Design the fingertip sleeve of a powered training glove, for the middle and ring fingers. It carries the glove's back on to the tip, and the air actuator on top curls the finger through it.

Datum: the end of the glove's back panel, on the finger's centre line, at the panel's outer face; y runs to the fingertip.

- The back panel is neoprene, 3 mm thick and 22 mm wide, and ends at y = 0. The sleeve joins it, with both outer faces level.
- Actuator seats, 20 mm wide, are sewn on top at y = 7.5, 22.5 and 37.5; the last reaches y = 49.2.
- The finger is about 18 mm wide and 13 mm thick, and its tip is at y = 56.
- The finger creases underneath, close to the panel's end.
- The actuator pushes along the finger with up to 21 N in a pressure fault.
- It is worn on skin. Need: 60,000 a year.

The sleeve has to stretch with the finger, so it is soft neoprene with a stretch facing. At 1.5 mm it is half as thick as the back panel, which keeps the fingertip less bulky.

It is one die-cut blank, folded and sewn. Back, one side and belly fold from each other. The side then runs on round the tip and up the other side, where it is sewn between back and belly. The result is 22 × 16 mm outside and 19 × 13 mm inside, and ends 59.5 mm past the panel.

At the tip, back and belly are sewn to the strip that runs on from the side. Cut straight on from their folds, 8 mm from the centre line, they would stop up to 1.5 mm short of that strip, from y = 45.5 to 54. So past the folds' end both reach 2 mm further out, to 10 mm from the centre line, and then round the tip at most 1 mm inside the strip's outer curve. The strip is 1.5 mm thick, so they lie on at least 0.5 mm of it. It also keeps its full width back to the folds' end: narrowed from y = 48.5 to 45.5, it would leave a wedge up to 1.5 mm high at back and belly. The flat blank just has room for both: each fold takes up 3.5 mm of it, and they need 2 + 1.4 = 3.4 mm. A T-shaped cut at the end of each fold parts them from each other and from the fold.

At the rear, a tongue 16 mm wide steps down by 3 mm, the panel's thickness, and laps 12 mm under it. The outer faces so stay level under the seats, and the lap gives the seam room. The mouth slopes back by 4 mm toward the belly, which keeps cloth out of the crease.

The part in FreeCAD (millimetres):

```python
"""Long stall."""

import math
import FreeCAD as App
import Part
from FreeCAD import Vector

BACK = App.Rotation(Vector(0, 0, 1), 180)
QUARTER = App.Rotation(Vector(0, 0, 1), -90)
CLOTH = 3  # soft neoprene with a stretch facing
STALL_CLOTH = 1.5  # thinner neoprene of the finger stalls
PITCH = 15  # from clip to clip
CLIP_LONG = 8
BLOCK_LONG = 16
TIP_AT = 131  # end of the cloth
FINGER_HALF = 11
STALL = (11, 16)  # reaches this far toward +x from its actuator, and is this deep
STALL_FROM = 5  # the group of folds under which it begins
STALL_LAP, STALL_JOGGLE, STALL_RAKE = 12, 54, 4  # its tongue under the back panel and that tongue's slope; its mouth is cut back where the finger creases
HEM = 3
SEAM_GAP = 0.1
STALL_EAR = 2  # past the end of their folds, a stall's back and belly reach this much further out, onto the strip round its tip


def clip_at(k):
    """Distance along a digit to the middle of its k-th clip; the last is the tip anchor."""
    return BLOCK_LONG / 2 - CLIP_LONG / 2 + k * PITCH


def fold_centre(angle, radius, thick):
    return Vector(0, 0, -radius - thick if angle > 0 else radius)


def over_fold(angle, radius, thick):
    """From where a fold starts to where it ends: x runs on along the cloth, z = 0 is its outer face. A negative angle folds outward."""
    return App.Placement(Vector(0, 0, 0), App.Rotation(Vector(0, 1, 0), angle), fold_centre(angle, radius, thick))


def outline(corners):
    """A face through corners (x, y) or (x, y, radius)."""
    points = [Vector(c[0], c[1], 0) for c in corners]
    bends = []  # start, middle and end of each rounded corner, or just the point of a sharp one
    for i, corner in enumerate(corners):
        point = points[i]
        if len(corner) < 3:
            bends.append([point])
            continue
        radius = corner[2]
        before = (points[i - 1] - point).normalize()
        after = (points[(i + 1) % len(points)] - point).normalize()
        half = before.getAngle(after) / 2
        start = point + before * (radius / math.tan(half))
        end = point + after * (radius / math.tan(half))
        middle = point + (before + after).normalize() * (radius / math.sin(half) - radius)
        bends.append([start, middle, end])
    edges = []
    for i, bend in enumerate(bends):
        if len(bend) == 3:
            edges.append(Part.Arc(*bend).toShape())
        edges.append(Part.LineSegment(bend[-1], bends[(i + 1) % len(bends)][0]).toShape())
    return Part.Face(Part.Wire(edges))


def band(x0, x1, y0, y1):
    return [(x0, y0), (x1, y0), (x1, y1), (x0, y1)]


def wing_solids(place, folds, thick):
    """A wing is a place and its folds. A fold is an angle, an inside radius, its ends, the length of the flat after it, that flat's corners, and wings of its own."""
    solids = []
    for angle, radius, (y0, y1), length, corners, *wings in folds:
        section = Part.Face(Part.makePolygon([Vector(0, y, z) for y, z in ((y0, 0), (y1, 0), (y1, -thick), (y0, -thick), (y0, 0))]))
        bend = section.revolve(fold_centre(angle, radius, thick), Vector(0, math.copysign(1, angle), 0), abs(angle))
        solids.append(bend.transformed(place.toMatrix()))
        place = place * over_fold(angle, radius, thick)
        flat = outline(corners).extrude(Vector(0, 0, -thick))
        solids.append(flat.transformed(place.toMatrix()))
        for side, more in wings:
            solids += wing_solids(place * side, more, thick)
        place = place * App.Placement(Vector(length, 0, 0), App.Rotation())
    return solids


STALL_HALF = FINGER_HALF - 2 * STALL_CLOTH
JOGGLE_FLAT = (CLOTH - 3 * STALL_CLOTH * (1 - math.cos(math.radians(STALL_JOGGLE)))) / math.sin(math.radians(STALL_JOGGLE))
STALL_START = 3 * STALL_CLOTH * math.sin(math.radians(STALL_JOGGLE)) + JOGGLE_FLAT * math.cos(math.radians(STALL_JOGGLE)) - 0.5

seam_at = clip_at(STALL_FROM) - PITCH / 2  # distance along the digit to where its stall begins
thick, (inner, deep), long = STALL_CLOTH, STALL, TIP_AT - seam_at
half, wall, tongue = (inner + FINGER_HALF) / 2, deep - 4 * thick, (-STALL_HALF, STALL_HALF)

# The back of the stall: y = 0 is where the back panel ends, and it is folded down at its edge toward -x.
ear, back_cut = -STALL_HALF - STALL_EAR, long - half - HEM + SEAM_GAP
stall_back = [(-STALL_HALF, STALL_START), (FINGER_HALF, STALL_START), (FINGER_HALF, long, half - 0.5),
              (ear, long, half - HEM + STALL_EAR), (ear, back_cut), (-STALL_HALF, back_cut)]

# One blank: back, side and belly. The side runs on round the tip and is sewn between the other two; a tongue laps under the back panel.
tip, rear, lip = half - long, -STALL_START, -STALL_START - STALL_RAKE  # y runs toward the wrist on the side and the belly
top, bottom = SEAM_GAP - thick, wall + thick - SEAM_GAP
cut = tip + HEM - SEAM_GAP  # a T-shaped cut at the end of each fold frees the strip, and the ear of the back or belly
side = [(0, rear), (wall, lip), (wall, cut), (bottom, cut), (bottom, tip), (top, tip), (top, cut), (0, cut)]
round_tip = (App.Placement(Vector(0, tip, 0), QUARTER),
             [(180, half - thick, (top, bottom), 0, [(0, top), (rear - tip, top), (lip - tip, bottom), (0, bottom)])])
belly = [(0, lip), (inner + STALL_HALF, lip), (inner + STALL_HALF, -long, half - 0.5),
         (-STALL_EAR, -long, half - HEM + STALL_EAR), (-STALL_EAR, cut), (0, cut)]
wings = [
    (App.Placement(Vector(-STALL_HALF, 0, 0), BACK),
     [(90, thick, (tip + HEM, rear), wall, side, round_tip),
      (90, thick, (tip + HEM, lip), 0, belly)]),
    (App.Placement(Vector(0, STALL_START, 0), QUARTER),
     [(STALL_JOGGLE, thick, tongue, JOGGLE_FLAT, band(0, JOGGLE_FLAT, *tongue)),
      (-STALL_JOGGLE, thick, tongue, 0, [(0, -STALL_HALF), (STALL_LAP, -STALL_HALF, 2), (STALL_LAP, STALL_HALF, 2), (0, STALL_HALF)])]),
]

cloth = outline(stall_back).extrude(Vector(0, 0, -thick))
solids = []
for place, folds in wings:
    solids += wing_solids(place, folds, thick)

result = cloth.multiFuse(solids).removeSplitter()
Part.show(result)
```
